Needed: the screw cap for the filler of a crop-spraying drone's tank, 1,000 a year.

The neck has an M56 × 2 male thread, 16 mm long from its rim, and a 48 mm bore. A flat EPDM ring, 54 × 46 × 4 mm, seals on the rim and should be squeezed by about a fifth. It must stay in the cap when that is taken off, or hirers will lose it. While the pump empties the tank at 3.2 L/min, air has to get in through the cap: we buy a rubber breather that snaps into a 12 mm hole in a 3 mm wall.

People open and close it many times a day by hand, in wet gloves, and never with a tool. It lies in the sun, is splashed with farm chemicals and gets dropped on concrete. There is open space all round and above.

Wet gloves and drops on concrete ask for a tough cap with plenty to grip. I mould it in glass-filled nylon with 3 mm walls. Sixteen ribs round the skirt bring it to 65 mm across, and four low bars on the crown give the fingers a hold from above.

The skirt is 17 mm deep. With the ring squeezed to 3.2 mm, nearly 14 mm of thread is engaged, about seven turns.

Above the thread the cap narrows to 53 mm inside, and the ring is pressed in there. Rubber rings of this size vary by about 0.5 mm either way. A seat as wide as the thread's bore, 53.8 mm, would grip a ring of 54 mm by only 0.2 mm across, and a small one would drop out through the thread. At 53 mm the seat still grips a ring of 53.5 mm by 0.5 mm. The corner behind it has a 1 mm radius, and the crown's middle has the 12 mm hole for the breather, in exactly the 3 mm wall that it needs.

A moulded inside thread would need a core that unscrews. At 1,000 a year that costs more than it saves, so the cap is moulded on a plain core and the thread is cut on the lathe.

CAD program (CadQuery, mm):

```python
"""Filler cap."""

import math
import cadquery as cq

DRAFT = 1
RIB_R = 0.8
SEAT_R = 1
FILLER_D = 56
CAP_WALL = 3
CAP_SKIRT = 17
RUN_OUT = 3
SEAL_SEAT_D = 53  # it grips even a small sealing ring, 53.5 across
BUNG_D = 12


def make_filler_cap():
    """The inside of its crown is z = 0."""
    r, seat, rim = FILLER_D / 2, SEAL_SEAT_D / 2, FILLER_D / 2 + CAP_WALL

    def at_rib_foot(edge):
        """Where the ribs meet the skirt, and the grips meet the crown."""
        c = edge.Center()
        on_skirt = rim - 1 < math.hypot(c.x, c.y) < rim and 1 - CAP_SKIRT < c.z < 0.1
        on_crown = edge.geomType() == "LINE" and abs(c.z - CAP_WALL) < 0.001
        return on_skirt or on_crown

    cap = (
        cq.Workplane("XZ")
        .polyline([
            (0, 0), (seat - 0.03, 0), (seat, -RUN_OUT), (r, -RUN_OUT), (r, -CAP_SKIRT),
            (rim, -CAP_SKIRT), (rim - 0.3, CAP_WALL - 1), (rim - 1.3, CAP_WALL), (0, CAP_WALL),
        ])
        .close()
        .revolve(360, (0, 0), (0, 1))
        .edges(cq.selectors.NearestToPointSelector((0, 0, 0)))
        .fillet(SEAT_R)
    )
    ribs = (
        cq.Workplane("XY", origin=(0, 0, -CAP_SKIRT))
        .polarArray(rim, 0, 360, 16)
        .rect(3, 3.6)
        .extrude(CAP_SKIRT, taper=DRAFT)
    )
    grips = (
        cq.Workplane("XY", origin=(0, 0, CAP_WALL))
        .polarArray(FILLER_D / 2 - 11, 0, 360, 4)
        .rect(12, 2)
        .extrude(3, taper=3)
    )
    bung = cq.Workplane("XY").circle(BUNG_D / 2).extrude(CAP_WALL)  # for the breather
    return cap.union(ribs).union(grips).edges().filter(at_rib_foot).fillet(RIB_R).cut(bung)


result = make_filler_cap()
```
